In a sauna hygrometer a spiral strip turns the pointer's spindle. This piece holds the strip's outer end, and the owner turns it to correct the reading. Distances run back from the dial's rear face, on the spindle's axis.

- It pivots on a 3 mm bush that ends at 3.5 mm. A 12 mm spring washer fills the first 0.45 mm and presses it against a retaining ring at 1.25 mm.
- Spindle: 1.27 mm journal, then a 3.6 mm collar at 3.6 mm; it ends at 9.3 mm. It arrives with the spiral already attached, before the bush is fitted.
- Spiral: 4 mm wide, from 4.7 to 8.7 mm, turns within 8 mm of the axis. Its outer tail, 0.15 mm thick bronze and paper, runs straight out, 0.8 mm beside the axis, to 11.2 mm.
- The case's back is at 13.5 mm, with an 8 mm hole on the axis for a 0.4 x 2.5 or 0.5 x 3 mm flat blade, pushed with up to 30 N.
- 100 °C, steam, 30,000 a year.

The piece has to reach round the spiral from the bush to the screwdriver, so I bend one strip into an open bracket: a plate on the bush, a web beside the spiral and an arm behind it. Half-hard C260 brass, 0.8 mm, suits a progressive die and takes soft solder.

The spindle's collar cannot pass the 3.1 mm pivot hole. A 1.6 mm entry slot therefore lets the journal in from the side, yet is too narrow for the bush to leave.

The web's middle is 9.5 mm from the axis, clear of the turns. A 1 x 4.6 mm window lets the tail through, to be soldered from outside with its bare face against the window's edge. Under 30 N the web sees 30 x 9.5 / (13 x 0.8² / 6) = 206 MPa, which this brass bears.

The bracket is 12.4 mm deep and clears the case's back by 0.65 mm. Its 3.6 x 0.65 mm slot fits both blades, at the cost of a slender punch.

The model, in CadQuery:

```python
"""Carrier. An open bracket below z = 0: a plate on the bush, a web that anchors the coil, a slotted arm behind.

z = 0 is the plate's front face, 0.45 mm behind the dial's rear face; +z points to the dial.
"""

import cadquery as cq

CARRIER_T = 0.8
CORNER_R = 0.3
SHOULDER_Z = 14  # the dial's rear face; this and the other _Z heights count from the outside of the case's back
DIAL_T = 0.8
WASHER_GAP = 0.45
SHANK_L = 4.3
END_PLAY = 0.2
ARBOR_L = 5.7
SHUT_L = 0.6  # the spindle's end, beyond the strip
FOIL_T, PAPER_T, STRIP_W = 0.07, 0.08, 4
STRIP_T = FOIL_T + PAPER_T
COIL_R = 2.4
ELBOW_R = COIL_R / 3
CARRIER_BEND_R = CARRIER_T
CARRIER_HOLE, CARRIER_W, CARRIER_H = 3.1, 14, 12.4
ENTRY_W = 1.6  # lets the spindle in from the side, but not the bush out
WEB_X = 9.5
BLADE_L, BLADE_W = 3.6, 0.65  # slot for an ISO 2380 blade of 0.5 x 3 or 0.4 x 2.5
ANCHOR_W, ANCHOR_H = 1, STRIP_W + 2 * CORNER_R  # the web's window for the coil's outer tail
ANCHOR_Y = -ELBOW_R - (ANCHOR_W - STRIP_T) / 2  # the tail's bare face lies on its side
DIAL_FACE_Z = SHOULDER_Z + DIAL_T
CARRIER_Z = SHOULDER_Z - WASHER_GAP
SPINDLE_Z = DIAL_FACE_Z - SHANK_L - END_PLAY / 2
COIL_Z = SPINDLE_Z - ARBOR_L + SHUT_L
ANCHOR_Z = COIL_Z + STRIP_W / 2

top = cq.Workplane("XY")
bottom = cq.Workplane("XY", origin=(0, 0, -CARRIER_H))

inside = (
    cq.Workplane("XY", origin=(0, 0, CARRIER_T - CARRIER_H))
    .box(WEB_X - CARRIER_T / 2, CARRIER_W, CARRIER_H - 2 * CARRIER_T, centered=(False, True, False))
    .edges("|Y and >X")
    .fillet(CARRIER_BEND_R)
)
window = (
    cq.Workplane("YZ", origin=(WEB_X, 0, 0))
    .center(ANCHOR_Y, ANCHOR_Z - CARRIER_Z)
    .rect(ANCHOR_W, ANCHOR_H)
    .extrude(CARRIER_T, both=True)
    .edges("|X")
    .fillet(CORNER_R)
)

carrier = (
    bottom.box(WEB_X + CARRIER_T / 2, CARRIER_W, CARRIER_H, centered=(False, True, False))
    .edges("|Y and >X")
    .fillet(CARRIER_BEND_R + CARRIER_T)
    .cut(inside)
    .union(top.circle(CARRIER_W / 2).extrude(-CARRIER_T))
    .union(bottom.circle(CARRIER_W / 2).extrude(CARRIER_T))
    .cut(top.circle(CARRIER_HOLE / 2).extrude(-CARRIER_T))
    .cut(top.center(-CARRIER_W / 2, 0).rect(CARRIER_W, ENTRY_W).extrude(-CARRIER_T))
    .cut(window)
    .cut(bottom.slot2D(BLADE_L, BLADE_W).extrude(CARRIER_T))
)

result = carrier
```
